Two round steel plates form a robot's deck, with a band of light shining out all round between them. These spacers hold the plates apart near the rim and keep the lighting parts in place.

- Gap between the plates: 22 mm. Each has a countersunk M3 hole, 214 mm from the deck's centre.
- Light ring: acrylic, inside radius 222 mm, 21.1 mm high, bonded to the lower plate with foam tape 0.5 mm thick. It must be kept centred but carry no load.
- Lamp hoop: aluminium, 1 mm thick and 19.6 mm high, inside radius 217.1 mm, with the lamps on its outside. It must be centred and stand 2 mm above the lower plate.
- No shadows on the light ring.
- Somebody may sit on the edge: 600 N on one spacer.
- Quantity: eight to a deck, 4,800 a year.

One turned piece does three jobs by having two diameters. The 6 mm stem reaches out to a radius of 217 mm, 0.1 mm inside the lamp hoop, and eight of them centre it. The lamps then run outside the stems, which throw no shadow.

The foot is 15.6 mm across and 2 mm high. It reaches 221.8 mm, 0.2 mm short of the light ring, which it centres without gripping, and the hoop stands on its top face. A 0.6 mm chamfer on the foot's upper edge helps the ring slip over.

The full length is 22 mm, 0.4 mm more than the light ring and its tape, so the spacers carry the deck and the acrylic doesn't. An M3 thread runs right through for a screw at each end. That leaves at least 21 mm² in the stem, so 600 N gives about 28 MPa, little for 6061-T6.

At 4,800 a year the piece should need no second set-up. It is turned, drilled, tapped and parted from bar in one chucking.

The model, in OpenSCAD:

```openscad
// Rim spacer. Its foot centres the light ring and bears the lamp hoop, which its stem centres.

$fn = 96;

DECK_TOP = 317;
DECK_T = 3;
LOWER_Z = 290;
LOWER_T = 2;
BAND_Z = LOWER_Z + LOWER_T;
BAND_H = DECK_TOP - DECK_T - BAND_Z;
RIM_SPACER_D = 6;
RIM_FOOT = [15.6, 2];
LEAD_IN = 0.6;


// A turned outline, given from its top down, with a hole through it.
module bored(d, outline) {
    top = outline[0][1];
    bottom = outline[len(outline) - 1][1];
    rotate_extrude()
        polygon(concat([[d / 2, top]], outline, [[d / 2, bottom]]));
}


RIM_SPACER_OUTSIDE = [
    [RIM_SPACER_D / 2, BAND_H],
    [RIM_SPACER_D / 2, RIM_FOOT[1]],
    [RIM_FOOT[0] / 2 - LEAD_IN, RIM_FOOT[1]],
    [RIM_FOOT[0] / 2, RIM_FOOT[1] - LEAD_IN]
];

bored(3, concat(RIM_SPACER_OUTSIDE, [[RIM_FOOT[0] / 2, 0]]));
```
